- Moving end of a grinding unit: it carries a 5 kg tool and takes 150 N along z, and 100 N sideways 150 mm below the tool face.
- Datum: tool axis on the tool face; z up, front −y.
- Tool: wrist half of ISO 9409-1-50-4-M6.
- Slide's upright, sole at z 19.5: M5 from below at (±5.5, −5.5) and (±5.5, 9); 4 mm dowels at (±20, 6.5).
- Rod coupling, flange 28 x 13 at (0, −18), seat at z 17.5: two M3, 20 apart. It must not turn.
- Fully in, two rails (x ±11 to ±23, y 15 to 23) come down to z 8, and their plate (60 wide, y 23 to 29) to z 15.
- Bumpers, 16 across, strike z 19.5 at (±23, −22), 2.3 kN each.
- Rubber bellows above: lip 2.6 thick, opening 78.8 x 75.3 with its middle at (0, −1.25). It breathes through two G1/4 silencers on the right and a G1/4 vent in front.
- 400 a year, in grinding dust.

The rails set the inside of this part. When the slide is fully in they reach z 8, so two wells go down to z 7.5, and a shallower one at z 14 clears their plate. Around them a tray floor at z 19.5 carries the upright and stops the bumpers.

It is milled from 6061-T6 plate in four set-ups and anodised. The body is 90 x 84 x 22 mm. On top, a 2 mm neck under a 1.5 mm rim grips the bellows lip.

The tool's locating recess is 6.5 mm deep. The M5 heads of the upright lie inside it, sunk to 12.5 mm, so they stay clear of the tool's spigot and keep 7 mm of metal under them.

The coupling sits in a pocket with 0.15 mm of play on each side, which keeps it from turning. The rear silencer opens into a rail well, and the front one and the vent have risers of their own.

CAD program (FreeCAD, mm):

```python
"""Tool base. The origin lies on the tool face, 3 mm in front of the tool axis: y here is the brief's y plus 3."""

import math
import FreeCAD as App
import Part
from FreeCAD import Vector

UP = Vector(0, 0, 1)
DOWN = Vector(0, 0, -1)
FRONT = Vector(0, -1, 0)
RIGHT = Vector(1, 0, 0)
SIDES = (-1, 1)
G1_8, G1_4 = 9.73, 13.157  # ISO 228 pipe threads, major diameter
TAP_DRILL = {2.5: 2.05, 3: 2.5, 4: 3.3, 5: 4.2, 6: 5, 10: 9, 12: 11, G1_8: 8.8, G1_4: 11.8}
CLEARANCE = {2.5: 2.9, 3: 3.4, 4: 4.5, 5: 5.5, 6: 6.6}
COUNTERBORE = {2.5: 5, 3: 6, 4: 8, 5: 9.5, 6: 11}
DOWEL_L = 12
DOWEL_SEAT = 3.98  # reamed undersize: the m6 pins are 0.016 to 0.032 tight
LEAD_IN, REAMER_ROOM = 0.4, 0.6
AXIS_Y = 3  # the tool axis
FLANGE_CIRCLE, FLANGE_THREAD, FLANGE_DEPTH, FLANGE_DRILL = 50, 6, 10, 12
FLANGE_PILOT, FLANGE_PILOT_DEPTH, FLANGE_PIN, FLANGE_PIN_DEPTH = 31.5, 6.5, 6, 7
*FLANGE_BOLTS, FLANGE_PIN_AT = [(FLANGE_CIRCLE / 2 * math.cos(math.radians(a)), AXIS_Y + FLANGE_CIRCLE / 2 * math.sin(math.radians(a))) for a in (0, 90, 180, 270, 225)]
NECK_H, NECK_R, RIM_H, RIM_W = 2, 3, 1.5, 2.5  # each groove is a neck under a rim
COLLAR_H = NECK_H + RIM_H
BASE_NECK = (80, 76.5, 1.75)
WIDTH, CORNER_R = 90, 6
BASE_D, BASE_H, BASE_EDGE = 84, 22, 0.8
BASE_FRONT, BASE_TOP = AXIS_Y - BASE_D / 2, BASE_H + COLLAR_H
BREATHER_Z, BREATHER_PITCH = 10, 40
BREATHER_YS = [AXIS_Y + s * BREATHER_PITCH / 2 for s in SIDES]
BREATHER_THREAD = 9
BREATHER_DRILL = 11.5
VENT_THREAD = 8
VENT_DRILL = 10
VENT_RISER_D = 6
VENT_RISER_Y = -29.5
DECK_Z = 19.5  # floor of the tray, on which the upright stands
BASE_SEAT = {3: 10.5, 5: 12.5}  # depth of the counterbores by screw size
COUPLING_W, COUPLING_DEPTH, COUPLING_PLAY, COUPLING_Z, CYLINDER_Y = 28, 13, 0.15, 17.5, -15
TRAY = ((0, BASE_NECK[2]), (73, 69.5), 6.5, DECK_Z)
GUIDE_WELL = ((0, 28.5), (66, 11), 3.2, 14)
RAIL_WELLS = [((s * 22.5, 22.5), (26, 12), 3.2, 7.5) for s in SIDES]  # the rear silencer opens into the right one
RISER = ((33.2, BREATHER_YS[0]), (5.6, 14), 2.6, BREATHER_Z)  # from the front silencer
COUPLING_SEAT = ((0, CYLINDER_Y), (COUPLING_W + 2 * COUPLING_PLAY, COUPLING_DEPTH + 2 * COUPLING_PLAY), 3.2, COUPLING_Z)
HALF = WIDTH / 2
WAIST_DEPTH = 9
WAIST = HALF - WAIST_DEPTH  # outside of the housing's rear wall, which carries the rails' plate on its inside
WALL = 4
ROOM = WAIST - WALL
COUPLING_SCREW_X = 10
COUPLING_SCREWS = [(s * COUPLING_SCREW_X, CYLINDER_Y) for s in SIDES]
CARRIAGE_TOP = 13
GUIDE_T = 6
RAIL_SEAT = ROOM - GUIDE_T
UPRIGHT_Y = RAIL_SEAT - CARRIAGE_TOP
UPRIGHT_T = 7
TOE_SCREWS, HEEL_SCREWS = [[(s * 5.5, y) for s in SIDES] for y in (-15.5, -1)]
UPRIGHT_DOWELS = [(s * 20, -UPRIGHT_T / 2) for s in SIDES]
FOOT_SCREWS, FOOT_DOWELS = [[(x, UPRIGHT_Y + y) for x, y in spots] for spots in (TOE_SCREWS + HEEL_SCREWS, UPRIGHT_DOWELS)]


def rounded_block(middle, size, radius, z, height):
    """A block with rounded upright edges that stands on z."""
    (x, y), (width, depth) = middle, size
    block = Part.makeBox(width, depth, height, Vector(x - width / 2, y - depth / 2, z))
    return block.makeFillet(radius, [e for e in block.Edges if e.BoundBox.ZLength > height / 2])


def bore(point, axis, d, depth):
    """A hole in a face that looks along axis."""
    return Part.makeCylinder(d / 2, depth, point - axis * depth, axis)


def tapped(point, axis, d, thread, drill):
    return [bore(point, axis, d, thread), bore(point, axis, TAP_DRILL[d], drill)]


def counterbored(point, axis, d, sink, depth):
    return [bore(point, axis, CLEARANCE[d], depth), bore(point, axis, COUNTERBORE[d], sink)]


def reamed(point, axis, d, depth):
    """A fitting hole with its lead-in, drilled a little deeper than it is reamed."""
    tools = [bore(point, axis, d, depth)]
    if d <= FLANGE_PIN:
        tools.append(bore(point, axis, round(d - 0.2, 1), depth + REAMER_ROOM))
    tools.append(Part.makeCone(d / 2, d / 2 + LEAD_IN, LEAD_IN, point - axis * LEAD_IN, axis))
    return tools


def collar(neck, z):
    """The groove for a lip of the bellows: a neck that stands on the face at z, and a rim over it."""
    width, depth, y = neck
    stem = rounded_block((0, y), (width, depth), NECK_R, z, NECK_H)
    rim = rounded_block((0, y), (width + 2 * RIM_W, depth + 2 * RIM_W), NECK_R + RIM_W, z + NECK_H, RIM_H)
    return stem.fuse(rim)


base = rounded_block((0, AXIS_Y), (WIDTH, BASE_D), CORNER_R, 0, BASE_H)
base = base.makeChamfer(BASE_EDGE, [e for e in base.Edges if e.CenterOfMass.z < 0.01])
base = base.fuse(collar(BASE_NECK, BASE_H)).removeSplitter()
for middle, size, radius, floor in (TRAY, GUIDE_WELL, *RAIL_WELLS, RISER, COUPLING_SEAT):
    base = base.cut(rounded_block(middle, size, radius, floor, BASE_TOP - floor))

# ISO 9409-1-50-4-M6: recess 31.5 H7, four M6, pin hole 6 H7
holes = reamed(Vector(0, AXIS_Y, 0), DOWN, FLANGE_PILOT, FLANGE_PILOT_DEPTH)
for x, y in FLANGE_BOLTS:
    holes += tapped(Vector(x, y, 0), DOWN, FLANGE_THREAD, FLANGE_DEPTH, FLANGE_DRILL)
holes += reamed(Vector(*FLANGE_PIN_AT, 0), DOWN, FLANGE_PIN, FLANGE_PIN_DEPTH)
for size, spots in ((3, COUPLING_SCREWS), (5, FOOT_SCREWS)):
    for x, y in spots:
        holes += counterbored(Vector(x, y, 0), DOWN, size, BASE_SEAT[size], DECK_Z)
for x, y in FOOT_DOWELS:
    holes += reamed(Vector(x, y, DECK_Z), UP, DOWEL_SEAT, DOWEL_L / 2)
# G1/4 ports through which the bellows breathes
for y in BREATHER_YS:
    holes += tapped(Vector(HALF, y, BREATHER_Z), RIGHT, G1_4, BREATHER_THREAD, BREATHER_DRILL)
holes += tapped(Vector(0, BASE_FRONT, BREATHER_Z), FRONT, G1_4, VENT_THREAD, VENT_DRILL)
holes.append(bore(Vector(0, VENT_RISER_Y, DECK_Z), UP, VENT_RISER_D, DECK_Z - BREATHER_Z))
for hole in holes:
    base = base.cut(hole)

result = base.removeSplitter()
Part.show(result)
```
